Please design the carrier for the truck's rating data: capacity, masses, voltage and serial number. The text block measures 90 x 75 mm and must stay free of fasteners.

It goes on the flat, painted steel side of the battery housing. Four 3 mm holes are already there, on a rectangle 104 mm wide and 92 mm high, for grooved studs with 5.2 mm heads. It carries no load, but pallets and sleeves brush past, so nothing may catch. It must stay readable for the truck's life, indoors. We need 60 a year.

Aluminium 6061-T6, 1.5 mm thick, does not rust when scratched and lies flat on the housing. At 60 a year it is laser-cut and then tumbled, which takes the burr off edges that people and sleeves will brush.

The plate measures 120 x 108 mm, so each hole centre lies 8 mm in from both edges. The corners have an 8 mm radius about the same centres, which leaves an even margin round each stud head and no sharp corner.

The holes are 3.3 mm for 3 mm studs; the play takes up small errors between the two hole patterns. Between the stud heads about 98 x 86 mm stays free, enough for the text block.

The model, in CadQuery:

```python
"""Rating plate."""

import cadquery as cq


def grid(xs, ys):
    return [(x, y) for x in xs for y in ys]


RATING_SIZE = (120, 108)
RATING_T = 1.5
RATING_STUD = 3
RATING_STUDS = grid((-52, 52), (-46, 46))


plate = (
    cq.Workplane("XY")
    .rect(*RATING_SIZE)
    .extrude(RATING_T)
    .edges("|Z")
    .fillet(8)
    .cut(
        cq.Workplane("XY")
        .pushPoints(RATING_STUDS)
        .circle((RATING_STUD + 0.3) / 2)
        .extrude(RATING_T)
    )
)

result = plate
```
